This link turns ±170° on a robot's base and carries its shoulder. Datum: J1 at the base's sole; x right, y back, z up; mm.

- J1 reducer, below: seat z 250, spigot 182, eight M8 on 208. Its centre gear runs in grease and needs a 65 × 7 bearing at z 296, with a 62 × 8 seal and a 53 cable guide above.
- J1 motor, shaft down: 90 from J1, 50° from x; face z 312, spigot 70, four M6 on 90.
- J2 axis: y −150, z 440. Reducer seat x −28, facing left: spigot 130, sixteen M6 on 147. Motor seat x 6, facing right: spigot 110, four M8 on 145.
- Stop pins, 25, in buffers of 40: one downward at (−23, −204); two leftward, 105 from J2, 170° forward and 115° back of upright.
- Base rim: z 280. Behind it, from 157 off J1, a stop rib rises to z 302.
- Cable clamp, on two pillars: two M5, 46 apart in a line at 120° from x, centred on (−72, 90); seat z 311.

Peaks: J1 746 N m, J2 1,029 N m; stops 60 kN. 400 yearly.

Two reducers, two motors and a grease chamber have to sit in exact relation, so one casting carries all the seats. Ductile iron takes the stop blows without cracking. Sand casting suits 400 a year and lets cores form the chamber and the way through J2.

A disc of 298 mm, 3 mm above the base's rim, spans J1. On it stands a tower about 54 mm thick, with a rounded head of 89 mm radius round J2. Reducer and motor face each other through one bore, so no shaft is needed between them. A gusset runs from the tower's foot out under the shoulder motor.

The chamber's roof is 11 mm thick under the motor's flange. A boss under it keeps the inner motor thread blind, so grease cannot escape there. The stop pins get seats 36 mm deep. The mould parts through J1 across J2, and 3 mm of stock is left on the main machined faces. The disc's underside is level, so the mould can't form it: with the 1.5° of draft that this parting needs, it would rise 3.9 mm toward the disc's edge and break into two of the lifting holes. The chamber's core therefore goes out round the skirt to 149 mm radius and forms that face. The skirt's walls lean 1.5°, so that the core's box draws along J1.

The model, in CadQuery:

```python
"""Turret."""

import math
import cadquery as cq

J2_AHEAD, J2_HEIGHT = 150, 440
DRAFT = 1.5
IRON_STOCK = 3
LEAD = 0.5  # lead-in chamfer of seats and spigots
BEARING_PLAY = 0.02
PITCH = {3: 0.5, 4: 0.7, 5: 0.8, 6: 1, 8: 1.25, 10: 1.5, 12: 1.75, 16: 2}
DRILL_POINT = 140
RUN_OUT = 3  # pitches of drilled hole under a blind thread
WAYS = {"+X": (1, 0, 0), "-X": (-1, 0, 0), "+Y": (0, 1, 0), "-Y": (0, -1, 0), "+Z": (0, 0, 1), "-Z": (0, 0, -1)}
CORD, GROOVE_WIDE, GROOVE_DEEP = 1.5, 2.5, 1.15  # face O-rings
MARK_W = 6  # zero marks: the two notches of a joint line up with the arm upright, the forearm level and the flange down


def vector(way):
    return cq.Vector(*WAYS[way])


def facing(way, at=(0, 0, 0)):
    """The plane at a point that looks along way; its x is the piece's X, or Y where it looks along X."""
    normal = vector(way)
    return cq.Plane(cq.Vector(at), cq.Vector(0, 1, 0) if abs(normal.x) > 0.7 else cq.Vector(1, 0, 0), normal)


def on(way, at):
    return cq.Location(facing(way, at))


def polar(radius, angle):
    return radius * math.cos(math.radians(angle)), radius * math.sin(math.radians(angle))


def ring(way, at, circle, count, start=0):
    """The points of a bolt circle."""
    return [facing(way, at).toWorldCoords(polar(circle / 2, start + 360 * k / count)) for k in range(count)]


def moved(points, way, by):
    return [cq.Vector(p) + vector(way) * by for p in points]


def oblong(width, height, radius, centre=(0, 0)):
    """The corner circles of a rounded rectangle."""
    return [(centre[0] + i * (width / 2 - radius), centre[1] + k * (height / 2 - radius), radius) for i, k in ((1, 1), (-1, 1), (-1, -1), (1, -1))]


def rim(corner, angle):
    x, y = polar(corner[2], angle)
    return corner[0] + x, corner[1] + y


def hull(work, corners):
    """Draws a band stretched round circles (x, y, r), given anticlockwise."""
    normals = [math.degrees(math.atan2(b[1] - a[1], b[0] - a[0]) - math.acos((a[2] - b[2]) / math.dist(a[:2], b[:2]))) for a, b in zip(corners, corners[1:] + corners[:1])]
    work = work.moveTo(*rim(corners[0], normals[-1]))
    for k, corner in enumerate(corners):
        enter, leave = normals[k - 1], normals[k]
        work = work.threePointArc(rim(corner, enter + (leave - enter) % 360 / 2), rim(corner, leave))
        work = work.lineTo(*rim(corners[(k + 1) % len(corners)], leave))
    return work.close()


def tapered(plane, corners, length, draft=DRAFT):
    """A boss on plane with that outline, which narrows by its draft."""
    less = abs(length) * math.tan(math.radians(draft))
    foot = hull(cq.Workplane(plane), corners)
    top = hull(cq.Workplane(plane).workplane(offset=length), [(x, y, r - less) for x, y, r in corners])
    return cq.Solid.makeLoft([foot.val(), top.val()], True)


def turned(profile, rounds=()):
    """A solid of revolution about Z through (radius, z); rounds: (index of a corner, its radius)."""
    section = cq.Sketch().polygon([*profile, profile[0]])
    for index, radius in rounds:
        section = section.vertices(cq.selectors.NearestToPointSelector((*profile[index], 0))).fillet(radius).reset()
    return cq.Workplane("XZ").placeSketch(section).revolve(360, (0, 0, 0), (0, 1, 0)).val()


def round_boss(way, at, d, length, draft=DRAFT, edge=0):
    """A round boss that stands on at and narrows by its draft."""
    top = d / 2 - length * math.tan(math.radians(draft))
    return turned([(0, 0), (d / 2, 0), (top, length), (0, length)], [(2, edge)] if edge else []).moved(on(way, at))


def point_of(d):
    return d / 2 / math.tan(math.radians(DRILL_POINT / 2))


def cutters(way, points, cutter):
    """The cutter at each of the points."""
    return cq.Compound.makeCompound([cutter.moved(on(way, p)) for p in points])


def bore(way, at, d, depth, fit=False, above=0):
    r, lead = d / 2, LEAD * fit
    mouth = [(r, -lead), (r + lead, 0)] if lead else []
    return turned([(0, -depth), (r, -depth), *mouth, (r + lead, above + 0.01), (0, above + 0.01)]).moved(on(way, at))


def pocket(way, at, corners, depth, above=0):
    floor = cq.Workplane(facing(way, at)).workplane(offset=-depth)
    return hull(floor, corners).extrude(depth + above + 0.01)


def drill(way, points, d, depth, above=0):
    r, top = d / 2, above + 0.01
    return cutters(way, points, turned([(0, -depth), (r, -depth), (r, top), (0, top)]))


def tap_drill(m, depth, drilled, pitch):
    """Diameter and depth of the hole for a thread."""
    pitch = pitch or PITCH[m]
    return round((m - pitch) * 10 + 0.1) / 10, drilled or depth + RUN_OUT * pitch


def tap(way, points, m, depth, drilled=0, pitch=0, above=0):
    """Threads; drilled: the hole's depth, where it breaks through or has a short run-out."""
    (core, deep), r, top = tap_drill(m, depth, drilled, pitch), m / 2, above + 0.01
    floor = [(0, -deep - point_of(core)), (core / 2, -deep), (core / 2, -depth), (r, -depth)] if deep > depth else [(0, -deep - 1), (r, -deep - 1)]
    return cutters(way, points, turned([*floor, (r, top), (0, top)]))


def o_ring_groove(way, at, d):
    """A groove for a face O-ring of that bore."""
    inner, outer = ((d + CORD + i * GROOVE_WIDE) / 2 for i in (-1, 1))
    return turned([(inner, -GROOVE_DEEP), (outer, -GROOVE_DEEP), (outer, 0.01), (inner, 0.01)]).moved(on(way, at))


def zero_mark(way, at, towards, inner, outer, depth):
    """A notch in a joint's rim, from radius inner outward."""
    along = facing(way).toLocalCoords(cq.Vector(*towards)).normalized()
    return pocket(way, at, [(along.x * r, along.y * r, MARK_W / 2) for r in (inner + MARK_W / 2, outer)], depth)


SERVO_130_SPIGOT, SERVO_130_CIRCLE = 110, 145
SERVO_80_FRAME, SERVO_80_SPIGOT, SERVO_80_SPIGOT_H, SERVO_80_CIRCLE = 80, 70, 3, 90
MOTOR_RING = 4  # the O-ring under a motor's flange is this much wider than the spigot
CYCLOID_J1_CIRCLE, CYCLOID_J1_COUNT, CYCLOID_J1_SPIGOT, CYCLOID_J1_SPIGOT_L, CYCLOID_J1_OUT_L = 208, 8, 182, 18, 48
CYCLOID_J2_D, CYCLOID_J2_CIRCLE, CYCLOID_J2_COUNT, CYCLOID_J2_SPIGOT, CYCLOID_J2_SPIGOT_L = 159, 147, 16, 130, 12
BEARING_6810_D, BEARING_6810_WIDTH = 65, 7
J1_MODULE, J1_PINION_TEETH, J1_WHEEL_TEETH = 1.5, 24, 96
STOP_D = 25
STOP_SEAT = 36
BUFFER_D = 40
STOP_RADIUS = 105
CLAMP_W = 20
CLAMP_L = 60
CLAMP_SPAN = 46
PLUG_M, PLUG_L = 10, 8  # DIN 906 M10 x 1
J1_OUT_Z = 202
J1_STOP = (-23, -204)
J1_MARK = (*polar(1, 135), 0)
DISC_D, DISC_UNDER, DISC_RIM, DISC_CROWN = 298, 283, 312, 322
J1_SEAT_Z = J1_OUT_Z + CYCLOID_J1_OUT_L
SKIRT_D, CHAMBER_D, CHAMBER_TOP, ROOF_BOSS_D, ROOF_BOSS_H = 236, 172, 301, 14, 4
TOWER_LEFT, TOWER_RIGHT, TOWER_R, TOWER_UNDER, TOWER_BACK = -50, 4, 89, 305, -38
J2_MOTOR_X, J2_SEAT_X = 6, -28
J1_CENTRES = J1_MODULE * (J1_PINION_TEETH + J1_WHEEL_TEETH) / 2
J1_MOTOR_BEARING = 50
J1_MOTOR = (*polar(J1_CENTRES, J1_MOTOR_BEARING), DISC_RIM)
J2_STOPS = [cq.Vector(TOWER_LEFT, -J2_AHEAD, J2_HEIGHT) + cq.Vector(0, *polar(STOP_RADIUS, 90 + angle)) for angle in (170, -115)]  # degrees forward of upright
J2_MARK = (0, 1, 1)
LIFT_M, LIFT_TOP = 12, J2_HEIGHT + TOWER_R + 9
TURRET_CLAMP, TURRET_CLAMP_TURN = (-72, 90, 311), 120
J1_BEARING_Z, J1_SEAL_D, J1_SEAL_W = 296, 62, 8  # the centre gear's upper bearing, and the seal on the cable tube
GUIDE_FOOT, GUIDE_COLLAR, GUIDE_SEAT_D, GUIDE_BOSS_D, GUIDE_BOSS_TOP = J1_BEARING_Z + BEARING_6810_WIDTH + J1_SEAL_W + 0.5, 1.5, 53, 64, 338


def on_j2(x):
    return x, -J2_AHEAD, J2_HEIGHT


TURRET_SOLE = bore("-Z", (0, 0, J1_SEAT_Z - IRON_STOCK), SKIRT_D + 6, IRON_STOCK)
J1_CASE_SEAT = bore("-Z", (0, 0, J1_SEAT_Z), CYCLOID_J1_SPIGOT, CYCLOID_J1_SPIGOT_L + 2, True)
J1_CASE_THREADS = tap("-Z", ring("-Z", (0, 0, J1_SEAT_Z), CYCLOID_J1_CIRCLE, CYCLOID_J1_COUNT, 22.5), 8, 18)
J1_BEARING_FACE_D, J1_BEARING_FACE_Z = 86, J1_BEARING_Z - 1.5
J1_BEARING_FACE = bore("-Z", (0, 0, J1_BEARING_FACE_Z), J1_BEARING_FACE_D, 2)
J1_BEARING_SEAT = bore("-Z", (0, 0, J1_BEARING_Z + 0.5), BEARING_6810_D + BEARING_PLAY, BEARING_6810_WIDTH - 0.2, True)
J1_SEAL_SEAT = bore("-Z", (0, 0, J1_BEARING_Z + BEARING_6810_WIDTH + 0.3), J1_SEAL_D, J1_SEAL_W + GUIDE_COLLAR + 0.2, True)
GUIDE_SEAT = bore("-Z", (0, 0, GUIDE_FOOT + GUIDE_COLLAR), GUIDE_SEAT_D, GUIDE_BOSS_TOP + 3 - GUIDE_FOOT - GUIDE_COLLAR, True)
J1_STOP_FACE_DEEP = 3
J1_STOP_FACE = bore("-Z", (*J1_STOP, TOWER_UNDER), BUFFER_D + 2, J1_STOP_FACE_DEEP)
J1_STOP_SEAT = bore("-Z", (*J1_STOP, TOWER_UNDER + J1_STOP_FACE_DEEP), STOP_D, STOP_SEAT, True)
TURRET_MARKS = [zero_mark("-Z", (0, 0, DISC_UNDER), J1_MARK, 144, 154, 6), zero_mark("-X", on_j2(TOWER_LEFT), J2_MARK, 74, 92, 3)]
LIFT_TOWER, LIFT_DISC = [(-7, -J2_AHEAD, LIFT_TOP)], ring("+Z", (0, 0, 319), 248, 2)  # for three eyebolts: with the arm upright, the centre of gravity lies between them
LIFT_SEATS = [drill("+Z", LIFT_TOWER, 40, 1), drill("+Z", LIFT_DISC, 32, 6, 1)]
LIFT_THREADS = [tap("+Z", moved(points, "-Z", depth), LIFT_M, 21) for points, depth in ((LIFT_TOWER, 1), (LIFT_DISC, 6))]
J1_MOTOR_FACE = pocket("+Z", (*J1_MOTOR[:2], DISC_CROWN), oblong(SERVO_80_FRAME + 6, SERVO_80_FRAME + 6, 9), DISC_CROWN - DISC_RIM, 1)
J1_MOTOR_SEAT_DEEP = SERVO_80_SPIGOT_H + 1
J1_MOTOR_SEAT = bore("+Z", J1_MOTOR, SERVO_80_SPIGOT, J1_MOTOR_SEAT_DEEP, True)
J1_MOTOR_GROOVE = o_ring_groove("+Z", J1_MOTOR, SERVO_80_SPIGOT + MOTOR_RING)
J1_PINION_WAY = bore("+Z", (*J1_MOTOR[:2], DISC_RIM - J1_MOTOR_SEAT_DEEP), 44, 39)
J1_MOTOR_SCREWS = ring("+Z", J1_MOTOR, SERVO_80_CIRCLE, 4, 45)
J1_MOTOR_THREADS = tap("+Z", J1_MOTOR_SCREWS, 6, 9.6, 11.2)
CLAMP_PLANE = cq.Plane.XY().rotated((0, 0, TURRET_CLAMP_TURN))
TURRET_CLAMP_FACE = pocket("+Z", (*TURRET_CLAMP[:2], DISC_CROWN), [(*CLAMP_PLANE.toWorldCoords((x, y)).toTuple()[:2], r) for x, y, r in oblong(CLAMP_L + 6, CLAMP_W + 6, 7)], DISC_CROWN - TURRET_CLAMP[2], 1)
TURRET_CLAMP_THREADS = tap("+Z", ring("+Z", TURRET_CLAMP, CLAMP_SPAN, 2, TURRET_CLAMP_TURN), 5, 8)
J1_PLUGS = tap("+Z", [(-20, 68, 316), (72, -16, 316)], PLUG_M, PLUG_L + 2, 316 - CHAMBER_TOP, 1, 4)  # grease in, and vent
J2_CASE_WAY = bore("-X", on_j2(TOWER_LEFT), CYCLOID_J2_D + 2, J2_SEAT_X - TOWER_LEFT, False, 1)
J2_CASE_SEAT_DEEP = CYCLOID_J2_SPIGOT_L + 2
J2_CASE_SEAT = bore("-X", on_j2(J2_SEAT_X), CYCLOID_J2_SPIGOT, J2_CASE_SEAT_DEEP, True)
J2_CASE_THREADS = tap("-X", ring("-X", on_j2(J2_SEAT_X), CYCLOID_J2_CIRCLE, CYCLOID_J2_COUNT, 180 / CYCLOID_J2_COUNT), 6, 11)
J2_STOP_FACES = [bore("-X", at, BUFFER_D + 2, 1, False, 1) for at in J2_STOPS]
J2_STOP_SEATS = [bore("-X", at, STOP_D, STOP_SEAT, True) for at in moved(J2_STOPS, "+X", 1)]
J2_MOTOR_FACE = bore("+X", on_j2(J2_MOTOR_X + IRON_STOCK), 2 * TOWER_R, IRON_STOCK)
J2_MOTOR_SEAT = bore("+X", on_j2(J2_MOTOR_X), SERVO_130_SPIGOT, J2_MOTOR_X - J2_SEAT_X - J2_CASE_SEAT_DEEP + 1, True)
J2_MOTOR_GROOVE = o_ring_groove("+X", on_j2(J2_MOTOR_X), SERVO_130_SPIGOT + MOTOR_RING)
J2_MOTOR_THREADS = tap("+X", ring("+X", on_j2(J2_MOTOR_X), SERVO_130_CIRCLE, 4, 45), 8, 16)
J2_PLUG = tap("-Y", [(-8, -J2_AHEAD - TOWER_R + 1, J2_HEIGHT)], PLUG_M, PLUG_L + 2, TOWER_R - SERVO_130_SPIGOT / 2, 1, 2)


def turret_skin():
    """The turret as cast, parted at x = 0, before its cored rooms."""
    sole, corner = J1_SEAT_Z - IRON_STOCK, 18
    outline = [(-J2_AHEAD, J2_HEIGHT, TOWER_R), (-J2_AHEAD - TOWER_R + corner, TOWER_UNDER + corner, corner), (TOWER_BACK - corner, TOWER_UNDER + corner, corner), (J2_STOPS[1].y, J2_STOPS[1].z, STOP_D)]
    turret = (
        cq.Workplane(obj=tapered("YZ", outline, TOWER_LEFT))
        .union(tapered("YZ", outline, TOWER_RIGHT))
        .edges("<X").fillet(4)
        .edges(">X").fillet(2)
        .union(round_boss("+X", on_j2(1), 2 * TOWER_R - 7, J2_MOTOR_X + IRON_STOCK - 1, 3))
    )
    for reach in (-19, TOWER_RIGHT - 0.5):  # the lifting pad on top
        turret = turret.union(tapered("YZ", oblong(34, 30, 6, (-J2_AHEAD, LIFT_TOP - 15)), reach))
    turret = turret.union(turned([(0, DISC_RIM), (GUIDE_BOSS_D / 2, DISC_RIM), (GUIDE_BOSS_D / 2, GUIDE_BOSS_TOP), (0, GUIDE_BOSS_TOP + 2)], [(2, 2)]))
    # the disc falls away on both sides of the parting
    disc = cq.Workplane(obj=turned([(0, sole), (DISC_D / 2, sole), (DISC_D / 2, DISC_RIM + 3), (0, DISC_CROWN + 8)], [(2, 8)]))  # the chamber's core forms the underside and the skirt
    fall = turned([(0, DISC_CROWN + 3), (200, DISC_RIM - 0.5), (200, DISC_CROWN + 20), (0, DISC_CROWN + 20)])
    for side in (1, -1):
        disc = disc.cut(fall.moved(cq.Location((side * 40, 0, 0), (0, 0, 1), 90 - 90 * side)))
    # gusset under the shoulder motor
    root = cq.Sketch().rect(84, 52).vertices().fillet(10).reset()
    tip = cq.Sketch().rect(56, 8).vertices().fillet(3).reset()
    gusset = (
        cq.Workplane("YZ", origin=(1, 0, 0))
        .placeSketch(root.moved(cq.Location((-92, 332, 0))), tip.moved(cq.Location((-84, 311, 71))))
        .loft()
    )
    return turret.union(disc).union(gusset).edges(cq.selectors.NearestToPointSelector((4, -92, 356))).fillet(6)


def turret_chamber():
    """The grease chamber over the J1 reducer. Bosses under its roof hold the centre gear's bearing, and keep the motor's inner thread blind."""
    low = J1_SEAT_Z - IRON_STOCK - 1
    chamber = cq.Workplane(obj=turned([(0, low), (CHAMBER_D / 2, low), (CHAMBER_D / 2 - 1.5, CHAMBER_TOP), (0, CHAMBER_TOP)], [(2, 4)]))
    # The core goes out round the skirt, under the disc; both walls of the skirt lean, so that its box draws along J1
    chamber = chamber.union(turned([(SKIRT_D / 2, low), (DISC_D / 2 + 1, low), (DISC_D / 2 + 1, DISC_UNDER), (SKIRT_D / 2 + 1, DISC_UNDER)], [(3, 4)]))
    inner = min(J1_MOTOR_SCREWS, key=lambda p: p.Length)
    return (
        chamber
        .cut(round_boss("-Z", (inner.x, inner.y, CHAMBER_TOP), ROOF_BOSS_D, ROOF_BOSS_H, 5, 2))
        .cut(round_boss("-Z", (0, 0, CHAMBER_TOP), J1_BEARING_FACE_D - 3, CHAMBER_TOP - J1_BEARING_FACE_Z, 5))
    )


def tower_way():
    """The cored way through the tower, on J2."""
    steps = [(CYCLOID_J2_D / 2 - 4, TOWER_LEFT - 1), (CYCLOID_J2_D / 2 - 5, J2_SEAT_X - IRON_STOCK), (52, J2_SEAT_X - IRON_STOCK), (50, 0), (51, J2_MOTOR_X + IRON_STOCK + 1)]
    return turned([(0, steps[0][1]), *steps, (0, steps[-1][1])], [(2, 3), (3, 3)]).moved(on("+X", on_j2(0)))


turret = turret_skin().cut(turret_chamber()).cut(tower_way())
turret = turret.cut(J1_MOTOR_FACE).cut(TURRET_CLAMP_FACE)
for seat in (TURRET_SOLE, J1_CASE_SEAT, J1_BEARING_FACE, J1_BEARING_SEAT, J1_SEAL_SEAT, GUIDE_SEAT, J1_MOTOR_SEAT, J1_PINION_WAY, J2_CASE_WAY, J2_CASE_SEAT, J2_MOTOR_FACE, J2_MOTOR_SEAT):
    turret = turret.cut(seat)
for seat in (J1_STOP_FACE, J1_STOP_SEAT, *J2_STOP_FACES, *J2_STOP_SEATS):
    turret = turret.cut(seat)
for groove in (J1_MOTOR_GROOVE, J2_MOTOR_GROOVE):
    turret = turret.cut(groove)
for mark in TURRET_MARKS:
    turret = turret.cut(mark)
for holes in LIFT_SEATS:
    turret = turret.cut(holes)
for threads in (J1_CASE_THREADS, J1_MOTOR_THREADS, TURRET_CLAMP_THREADS, J1_PLUGS, J2_CASE_THREADS, J2_MOTOR_THREADS, J2_PLUG, *LIFT_THREADS):
    turret = turret.cut(threads)

result = turret
```
